Hold down an 8 kg battery in a mobile robot, so that it neither rattles nor slides, yet comes out in a minute.

The battery is 206 mm long, 148 wide and 130 high, and stands on a foam mat in an open-ended tray. The tray's walls hold it widthwise only. Take the battery's middle and the top of the tray's flanges as datum:
- The flanges are 20 mm wide and 100 long. Their four M4 threads stand 70 mm apart lengthwise and 175 across.
- Uncompressed, the battery's top is 2 mm above the flanges. The mat is 6 mm thick and should be squeezed by those 2 mm.
- A deck tube passes 110 mm from the middle at one end.
- At the other end is a plug, 30 mm wide, its top 19 mm down.

Loads are braking and floor joints. 100 a year, indoors.

The tray leaves the battery free lengthwise and upward, so the lid has to stop both. I make it a flat cross of 2 mm DC01, laser-cut and folded twice.

The wide arm, 100 x 193 mm, lies on the two flanges and takes four M4 screws. Pulled down flat, it presses the battery 2 mm into the mat, a third of the mat's thickness, and that preload stops the rattle.

The narrow arm, 40 mm wide, runs the battery's length and ends in two lips that hang over its ends. Their inner faces are 211 mm apart, which leaves 2.5 mm at each end, clear of the bend's inner radius. Their outer faces are 107.5 mm from the middle, so the lid lifts past the deck tube. The lips reach 18 mm down and stop 1 mm above the plug, so the lid comes off with the plug still in.

The part in build123d (millimetres):

```python
"""Battery lid. It presses the battery a third of the way into the foam mat, and its two lips hold it lengthwise."""

from build123d import *

UP = (0, 0, 1)
SIDES = (1, -1)  # right, left
CORNERS = [(1, -1), (-1, -1), (1, 1), (-1, 1)]  # front right, front left, rear right, rear left
STANDING = (Align.CENTER, Align.CENTER, Align.MIN)
CLEAR = {3: 3.4, 4: 4.5, 5: 5.5, 6: 6.6, 8: 9, 10: 11}  # ISO 273 clearance holes
BATTERY = (206, 148, 130)
TRAY_T = 2
TRAY_L = 100
TRAY_PLAY = 0.5
TRAY_FLANGE = 20
TRAY_W = BATTERY[1] + 2 * TRAY_PLAY + 2 * TRAY_T
LID_SCREWS = (70, TRAY_W + 22)


def square(a, b=None, x=0, y=0):
    """Four points on a rectangle of a x b."""
    return [(x + i * a / 2, y + j * (b or a) / 2) for i, j in CORNERS]


def level(points, z=0):
    return [(x, y, z) for x, y in points]


def drill(spots, way, d, depth):
    with Locations(*[Plane(p, z_dir=way) for p in spots]):
        Cylinder(d / 2, depth, align=STANDING, mode=Mode.SUBTRACT)


def rounded(points, radius=0):
    """A polygon; a third number at a corner is its own radius."""
    with BuildSketch() as shape:
        with BuildLine():
            Polyline([p[:2] for p in points], close=True)
        make_face()
        for x, y, *own in points:
            if r := own[0] if own else radius:
                fillet(shape.vertices().sort_by_distance((x, y, 0))[0], r)
    return shape.sketch


def folded(points, t):
    """The section of a strip of sheet with square bends; points are the corners of its middle line."""
    ways = [(Vector(b) - Vector(a)).normalized() for a, b in zip(points, points[1:])]
    faces = []
    for side in SIDES:
        out = [Vector(-w.Y, w.X) * (side * t / 2) for w in ways]
        corners = [(Vector(points[0]) + out[0], 0), (Vector(points[-1]) + out[-1], 0)]
        corners[1:1] = [(Vector(p) + out[k] + out[k + 1], t if ways[k].cross(ways[k + 1]).Z * side > 0 else 2 * t) for k, p in enumerate(points[1:-1])]
        faces.append([(p.X, p.Y, radius) for p, radius in corners])
    return rounded(faces[0] + faces[1][::-1])


t, lip = TRAY_T, BATTERY[0] / 2 + TRAY_PLAY + 1.5 * TRAY_T
with BuildPart() as lid:
    extrude(Plane.XZ * folded([(-lip, -18), (-lip, t / 2), (lip, t / 2), (lip, -18)], t), amount=20, both=True)
    with BuildSketch():
        RectangleRounded(TRAY_L, TRAY_W + 2 * TRAY_FLANGE, 5)
    extrude(amount=t)
    drill(level(square(*LID_SCREWS)), UP, CLEAR[4], t)

result = lid.part
```
